The right hand of a reception robot shakes hands and carries 0.3 kg. Its fingers are closed by lines from the forearm and opened by elastic cords. This is the hand's body; 100 a year. The datum is the centre of the wrist face, with the hand hanging.

- Wrist shaft: 17 mm with two flats 15 mm apart, entering 18 mm, with an 8 mm bore for five lines in 2 mm liners. It takes a 2.9 x 9.5 mm tapping screw from front and back, 9 mm down.
- Forearm: ends at the datum, with a 23 mm opening. In it, 4 mm up, is the inner ring of the shaft's 17 mm bearing, on which a collar of the palm bears.
- Four fingers hinge on one 3 mm rod, 104 down and 2 towards the hand's back, at 19 mm pitch, centred. Their forks take a 7 mm tongue.
- Thumb hinge: 38 to the palm side, 28 forward, 62 down, on its own 3 mm pin. The thumb points 56° from straight down, to the palm side.
- At each hinge the line runs 5.2 mm to the palm side of the pin, and the 2 mm cord as far behind it.
- Lines and cords must be replaceable. Pull: up to 143 N a line.

Five line paths meet in one 8 mm bore, inside a body shaped like a hand. A mould would need a core for each path. Printed in PA12 powder the palm is one piece.

A funnel-shaped room gathers the liners towards the wrist. Each liner hole starts with a cone, so that a liner can be threaded by feel. A window in the back of the hand opens this room for changing lines and cords; the palm has a recess and three screw holes for its cover.

The tongues are 16 mm eyes, 7 mm thick. At 143 N the pin presses on 3 x 7 mm, or 7 MPa. Where a line leaves the palm, the hole flares with a 3 mm radius, so that the line does not bend over an edge there. Nor does it further in: the liner holes curve into line with the hinge holes, at a radius of 15 mm. Straight ones would meet them at 31° at the thumb and at up to 11° at the fingers, and the line would bend over the liner's cut end. A wire clears the curves of powder.

Pin holes are finished after printing. The rod is tight in the index tongue at 2.9 mm and free in the others at 3.1.

The heads of the wrist screws bear 14 mm from the axis, which keeps their points 0.5 mm short of the shaft's bore. From seats at 13 mm they would stand 0.5 mm inside it, where they can pierce a liner. Such screws can be 0.8 mm over their length; one over 10 mm would reach the bore, and is not used.

The model, in FreeCAD:

```python
"""Right palm."""

import math
import FreeCAD as App
import Part
from FreeCAD import Vector

SIDES = (-1, 1)
FAR = 2000


def about(size, middle=0):
    return middle - size / 2, middle + size / 2


def polar(r, angle):
    return r * math.cos(math.radians(angle)), r * math.sin(math.radians(angle))


def both_sides(points):
    return [*points, *[(-x, *rest) for x, *rest in reversed(points) if x]]


BEARINGS = {"688": (8, 16, 5), "6802": (15, 24, 5), "6803": (17, 26, 5), "6805": (25, 37, 7), "6810": (50, 65, 7)}
PRINT_PLAY = 0.3
PILOT = {2.2: 1.7, 2.9: 2.3, 4.2: 3.2}  # holes for thread-forming screws
FOREARM = 235
WRIST_SEATS = (-212, -231)
WRIST_BORE = 8
WRIST_PLUG, WRIST_FLATS, WRIST_SCREW_SEAT, WRIST_SCREW_Z = 18, 15, 14, -9  # the screws' points stay out of the shaft's bore
PALM_ROWS = ((-96, 10, -38, 38, 0, 3.6, 3.6, 2), (-84, 13, -39, 39, 0, 3.2, 3.2, 2), (-60, 16, -39, 39, 0, 2.8, 2.8, 1), (-36, 18, -34, 34, 0, 2.4, 2.4, 0),
             (-16, 16.5, -25, 25, 0, 2.2, 2.2, 0), (-7, 15.5, -21, 21, 0, 2, 2, 0), (-1, 18, -23, 23, 0, 2, 2, 0))
THENAR_ROWS = ((-67, 22, -36, -19, -28, 2.6, 2.6, -17), (-56, 25, -40, -12, -27, 2.5, 2.4, -17), (-43, 22, -38, -4, -23, 2.3, 2.2, -14), (-29, 16, -33, 0, -17, 2.1, 2, -10), (-13, 8, -20, -2, -11, 2, 2, -6))
KNUCKLE_X, KNUCKLE_Z, FINGER_PITCH, THUMB_ROOT, THUMB_SPREAD = 2, -104, 19, (-38, -28, -62), 56
FINGER_T = 16
FINGER_W = 17
FINGER_TONGUE = 7
TENDON_ARM = 5.2
TENDON_HOLE = 1.8
FORK_FLOOR = 8.6
TENDON_LINER, LINER_LEAD_IN, BELL_RADIUS = 2, (6, 12), 3  # the line bends over a radius at each mouth
LINER_BEND, LINER_CORNER = 15, 15  # radius of the liner's bend, and height of its corner over the hinge
CORD_D = 2
CORD_HOLE = 2.6
PIN_TIGHT = 2.9
PIN_FREE = 3.1
FINGERS = ("thumb", "index", "middle", "ring", "little")
PALM_ROOM_Z = (-74, -20)
HAND_COVER, HAND_COVER_X = both_sides([(15, -19, 4), (24, -46, 20), (26, -70, 20), (24, -86, 6)]), 12  # y, z: liners and cords are threaded and changed under it
HAND_WINDOW, HAND_SCREWS, HAND_SCREW_SEAT = both_sides([(10, -32, 4), (19, -48, 10), (21, PALM_ROOM_Z[0], 2)]), both_sides([(0, -80), (10.5, -24)]), HAND_COVER_X + 1.5


def rod(d, a, b):
    a, b = Vector(a), Vector(b)
    return Part.makeCylinder(d / 2, (b - a).Length, a, b - a)


def block(xs=(-FAR, FAR), ys=(-FAR, FAR), zs=(-FAR, FAR)):
    low, high = zip(sorted(xs), sorted(ys), sorted(zs))
    return Part.makeBox(*(b - a for a, b in zip(low, high)), Vector(*low))


def rounding(before, corner, after, r, grow=0):
    """Start, middle and end of the arc that rounds a corner, moved outward by grow."""
    back, on = (before - corner).normalize(), (after - corner).normalize()
    half = back.getAngle(on) / 2
    inward = (back + on).normalize()
    centre = corner + inward * (r / math.sin(half))
    start, end = [corner + leg * (r / math.tan(half)) for leg in (back, on)]
    return [centre + (p - centre) * ((r + grow) / r) for p in (start, centre - inward * r, end)]


def outline(x, points, grow=0):
    """A face across X from (y, z, corner radius) points."""
    corners = [Vector(x, y, z) for y, z, _ in points]
    count = len(points)
    arcs = [rounding(corners[i - 1], corners[i], corners[(i + 1) % count], points[i][2], grow) for i in range(count)]
    edges = []
    for i, arc in enumerate(arcs):
        edges.append(Part.Arc(*arc).toShape())
        edges.append(Part.LineSegment(arc[2], arcs[(i + 1) % count][0]).toShape())
    return Part.Face(Part.Wire(edges))


def row_at(rows, z):
    """The sizes at height z, on curves that pass through the rows and never overshoot them."""
    def slope(i, j):
        steps = [(rows[n + 1][j] - rows[n][j], rows[n + 1][0] - rows[n][0]) for n in (i - 1, i) if 0 <= n < len(rows) - 1]
        (p, g), (q, h) = steps[0], steps[-1]
        return 3 * (g + h) / ((2 * h + g) * g / p + (h + 2 * g) * h / q) if p * q > 0 else 0

    k = min(max(sum(r[0] <= z for r in rows) - 1, 0), len(rows) - 2)
    h = rows[k + 1][0] - rows[k][0]
    t = (z - rows[k][0]) / h
    return [(1 + 2 * t) * (1 - t) ** 2 * rows[k][j] + t * t * (3 - 2 * t) * rows[k + 1][j] + h * t * (1 - t) * ((1 - t) * slope(k, j) - t * slope(k + 1, j))
            for j in range(1, len(rows[0]))]


def skin(rows, z, turn):
    """The point of a sculpted body at height z, so many degrees from its front toward +x."""
    half, front, back, mid, full_front, full_back, shift = row_at(rows, z)
    c, s = polar(1, turn)
    deep, n = (mid - front, full_front) if c > 0 else (back - mid, full_back)
    r = (abs(c) ** n + abs(s) ** n) ** (-1 / n)
    return Vector(shift + half * r * s, mid - deep * r * c, z)


def evenly(values, points, count):
    """The values at count even steps along the line through their points."""
    run = [0]
    for a, b in zip(points, points[1:]):
        run.append(run[-1] + (b - a).Length)
    found = []
    for k in range(count + 1):
        s = run[-1] * k / count
        i = min(sum(r <= s for r in run), len(run) - 1) - 1
        found.append(values[i] + (values[i + 1] - values[i]) * (s - run[i]) / (run[i + 1] - run[i]))
    return found


def section(rows, z, count=32):
    """The outline at height z."""
    turns = range(180, 541, 3)
    points = [skin(rows, z, turn) for turn in evenly(turns, [skin(rows, z, t) for t in turns], count)[:-1]]
    curve = Part.BSplineCurve()
    curve.interpolate(Points=points, PeriodicFlag=True, Parameters=[float(k) for k in range(count + 1)])
    return Part.Wire([curve.toShape()])


def lofted(rows, count):
    """A sculpted body through all its rows."""
    z0, z1 = rows[0][0], rows[-1][0]
    heights = [z0 + (z1 - z0) * k / 100 for k in range(101)]
    return Part.makeLoft([section(rows, z) for z in evenly(heights, [skin(rows, z, 75) for z in heights], count)], True, False, False, 8)


def tongue():
    """The eye that the next link's fork hinges on, at the origin; its heel stops that link just past straight."""
    eye = rod(FINGER_T, (0, -FINGER_TONGUE / 2, 0), (0, FINGER_TONGUE / 2, 0))
    eye = eye.fuse(block(about(FINGER_T - 1), about(FINGER_TONGUE), (0, FINGER_T / 2 + 3)))
    eye = eye.fuse(block((0, FINGER_T / 2 - 0.5), about(FINGER_TONGUE), (0, PRINT_PLAY - FORK_FLOOR)))
    return eye.removeSplitter()


def bell_mouth():
    """Flares the line's hole toward +Z, from its throat at z = 0."""
    throat, (across, up) = TENDON_HOLE / 2 - 0.05, polar(BELL_RADIUS, 45)
    rim = throat + BELL_RADIUS - across
    mid_across, mid_up = polar(BELL_RADIUS, 22.5)
    start, end = Vector(throat, 0, 0), Vector(rim, 0, up)
    arc = Part.Arc(start, Vector(throat + BELL_RADIUS - mid_across, 0, mid_up), end).toShape()
    rest = Part.makePolygon([end, Vector(rim + 0.7, 0, up + 0.7), Vector(0, 0, up + 0.7), Vector(0, 0, 0), start])
    bell = Part.Face(Part.Wire([arc] + rest.Edges)).revolve(Vector(0, 0, 0), Vector(0, 0, 1), 360)
    return bell.translated(Vector(-TENDON_ARM, 0, 0))


def tongue_holes(pin=PIN_TIGHT):
    """The groove for line and cord, the mouth of the line's hole, and the hole for the pin."""
    holes = rod(FINGER_T + 1, (0, -CORD_HOLE / 2 - 0.1, 0), (0, CORD_HOLE / 2 + 0.1, 0))
    holes = holes.fuse(block((0, FINGER_T / 2), about(CORD_HOLE + 0.2), (0, -FORK_FLOOR)))
    flip = App.Placement(Vector(0, 0, FINGER_T / 2 - 0.8), App.Rotation(Vector(1, 0, 0), 180))
    holes = holes.fuse(bell_mouth().transformed(flip.toMatrix()))
    holes = holes.cut(rod(2 * TENDON_ARM - CORD_D - 0.3, (0, -2, 0), (0, 2, 0)))
    return holes.fuse(rod(pin, (0, -FINGER_TONGUE, 0), (0, FINGER_TONGUE, 0)))


def line_holes(end):
    """The hole for the line, on the palm's side, and that for the cord, from the joint to z = end."""
    return [rod(d, (x, 0, 0), (x, 0, end)) for x, d in zip(about(2 * TENDON_ARM), (TENDON_HOLE, CORD_HOLE))]


def knuckle(finger):
    """Where a finger of the left hand hinges on the palm, when it is straight."""
    if finger == "thumb":
        return App.Placement(Vector(*THUMB_ROOT), App.Rotation(Vector(0, 1, 0), THUMB_SPREAD) * App.Rotation(Vector(0, 0, 1), 180))
    return App.Placement(Vector(KNUCKLE_X, (FINGERS.index(finger) - 2.5) * FINGER_PITCH, KNUCKLE_Z), App.Rotation())


def knuckle_hole(finger):
    """The fingers' rod is tight in the last tongue that it enters."""
    return PIN_TIGHT if finger in ("thumb", "index") else PIN_FREE


def palm_way(finger, x):
    """The straight way for a line or a cord: from the room in the palm to the knuckle."""
    end = knuckle(finger).multVec(Vector(x, 0, 9))
    return (Vector(-4 + x * 0.2, -14, -46 + x) if finger == "thumb" else Vector(1 + x * 0.6, end.y * 0.85, PALM_ROOM_Z[0] + 2)), end


def liner_way(finger):
    """Mouth, corner and end of a liner's hole, which ends in line with the hole at the hinge."""
    return (palm_way(finger, -TENDON_ARM)[0], *[knuckle(finger).multVec(Vector(-TENDON_ARM, 0, z)) for z in (LINER_CORNER, FINGER_T / 2)])


def liner_hole(finger):
    """The hole for a line's liner, bent round at its corner, so that the line doesn't bend over the liner's cut end."""
    a, corner, b = liner_way(finger)
    start, middle, end = rounding(a, corner, b, LINER_BEND)
    path = Part.Wire([Part.LineSegment(a, start).toShape(), Part.Arc(start, middle, end).toShape(), Part.LineSegment(end, b).toShape()])
    profile = Part.Wire([Part.Circle(a, corner - a, TENDON_LINER / 2 + 0.15).toShape()])
    return path.makePipeShell([profile], True, False)


def ellipse(x_radius, y_radius, z, x=0):
    """A level ellipse, longest along Y."""
    return Part.Wire([Part.Ellipse(Vector(x, y_radius, z), Vector(x - x_radius, 0, z), Vector(x, 0, z)).toShape()])


def make_left_palm():
    d, _, _ = BEARINGS["6803"]
    palm = lofted(PALM_ROWS, 14)
    palm = palm.fuse(lofted(THENAR_ROWS, 8))
    palm = palm.fuse(rod(d + 2.6, (0, 0, -2), (0, 0, FOREARM + WRIST_SEATS[1])))
    thumb = knuckle("thumb").toMatrix()
    for room in (rod(FINGER_T + 0.8, (0, -20, 0), (0, 20, 0)),
                 block((-FINGER_T / 2 - 0.5, 30), about(40), (0, -30)),
                 block((-13, 0), about(FINGER_W + 1), (FINGER_T / 2 + 0.5, -30))):
        palm = palm.cut(room.transformed(thumb))
    palm = palm.cut(block(zs=(KNUCKLE_Z + FINGER_T / 2 + 0.5, -FAR)))
    for finger in FINGERS:
        place = knuckle(finger).toMatrix()
        palm = palm.fuse(tongue().transformed(place))
        for hole in (tongue_holes(knuckle_hole(finger)), *line_holes(9)):
            palm = palm.cut(hole.transformed(place))
    # a funnel, which leads the liners into the wrist
    palm = palm.cut(Part.makeLoft([ellipse(WRIST_BORE / 2 + 0.2, WRIST_BORE / 2 + 0.4, PALM_ROOM_Z[1]),
                                   ellipse(12, 27, -46),
                                   ellipse(9.5, 33, PALM_ROOM_Z[0], 1)], True, False, False, 8))
    palm = palm.cut(rod(WRIST_BORE, (0, 0, 0), (0, 0, PALM_ROOM_Z[1] - 2)))
    palm = palm.cut(rod(d + PRINT_PLAY, (0, 0, -2.3), (0, 0, 10)))
    plug = rod(d + PRINT_PLAY, (0, 0, 0), (0, 0, -WRIST_PLUG - 0.5))
    palm = palm.cut(plug.common(block(about(WRIST_FLATS + PRINT_PLAY), about(2 * d), (-WRIST_PLUG - 5, 5))))
    for finger in FINGERS:
        palm = palm.cut(liner_hole(finger))
    for finger in FINGERS:
        a, b = palm_way(finger, TENDON_ARM)
        palm = palm.cut(Part.makeCylinder(CORD_HOLE / 2 + 0.05, (b - a).Length + 1, a, b - a))
    for finger in FINGERS:
        a, b, _ = liner_way(finger)
        palm = palm.cut(Part.makeCone(LINER_LEAD_IN[0] / 2, TENDON_LINER / 2, LINER_LEAD_IN[1], a, b - a))
    palm = palm.cut(outline(HAND_COVER_X, HAND_COVER, PRINT_PLAY).extrude(Vector(10, 0, 0)))
    palm = palm.cut(outline(KNUCKLE_X, HAND_WINDOW).extrude(Vector(20, 0, 0)))
    for y, z in HAND_SCREWS:
        palm = palm.cut(rod(PILOT[2.2], (HAND_SCREW_SEAT - 10, y, z), (FAR, y, z)))
    palm = palm.cut(rod(3.2, (0, -30, WRIST_SCREW_Z), (0, 30, WRIST_SCREW_Z)))
    for side in SIDES:
        palm = palm.cut(rod(6.2, (0, side * WRIST_SCREW_SEAT, WRIST_SCREW_Z), (0, side * 40, WRIST_SCREW_Z)))
    return palm.removeSplitter()


def make_right_palm():
    return make_left_palm().mirror(Vector(0, 0, 0), Vector(1, 0, 0))


result = make_right_palm()
Part.show(result)
```
